- This part lets an upright pin on a tractor pull and brake the table that stands over it.
- Pin: 18 mm diameter, steel, powder coated. It passes vertically through the table's end rail.
- Rail: steel box section 38.1 mm square with 2 mm walls. It may be drilled through up to 30 mm diameter, on its centre line.
- A second pin and rail stand 1212 mm away. Pin and hole can be 0.7 mm out of line, and the table can lean 0.6° on the pins.
- A soft ring, 18.5 mm inside and 32 mm outside, presses on the rail's top face and another on its underside, each with 450 N at its rated squeeze of 6 mm. Both need a flat face to bear on.
- Sideways load: 600 N, in any direction, reversing.
- Yearly need: 120.

Without a lining, the pin would work on the edges of two 2 mm walls. A plain turned sleeve of S235 cures that.

It is 38.1 mm long, flush with the rail above and below, so the rings bear on its end faces as well as on the rail. The weld round each end lies under a ring too, and is ground flush before coating. The outside is 24.8 mm, which drops into a 25 mm hole for welding. The bore is 20 mm, 1 mm clear all round the pin. That covers the 0.7 mm of misalignment plus 0.2 mm from the lean and about 0.08 mm of coat on the pin.

With that play the pin touches the bore along a line. 600 N over 36 mm, with radii of 9 and 10 mm, gives a peak contact pressure (Hertz) of about 82 MPa, well below the 235 MPa at which S235 yields, so mild steel needs no hardening. When the table leans, the pin bears on one end of the bore, which beds in there: a dent 0.01 mm deep is enough to carry the load. A 1 mm chamfer at each end of the bore leads the pin in when the table is lowered. The sleeve is powder coated with the frame, but with its bore plugged, since another 0.08 mm of coat in there would use up the pin's clearance. The bare bore is greased.

The part in FreeCAD (millimetres):

```python
"""Coupling socket."""

import FreeCAD as App
import Part
from FreeCAD import Vector

TUBE = 38.1
PIN_D = 18
PIN_PLAY = 2
SOCKET_D = 25


def turned(*points):
    """Half section (radius, z) of a round piece, to revolve about z."""
    corners = [Vector(r, 0, z) for r, z in points]
    return Part.Face(Part.makePolygon(corners + corners[:1]))


bore, out = (PIN_D + PIN_PLAY) / 2, SOCKET_D / 2 - 0.1
section = turned((bore, 1), (bore + 1, 0), (out, 0), (out, TUBE), (bore + 1, TUBE), (bore, TUBE - 1))
socket = Part.makeSolid(section.revolve(Vector(0, 0, 0), Vector(0, 0, 1), 360))

result = socket
Part.show(result)
```
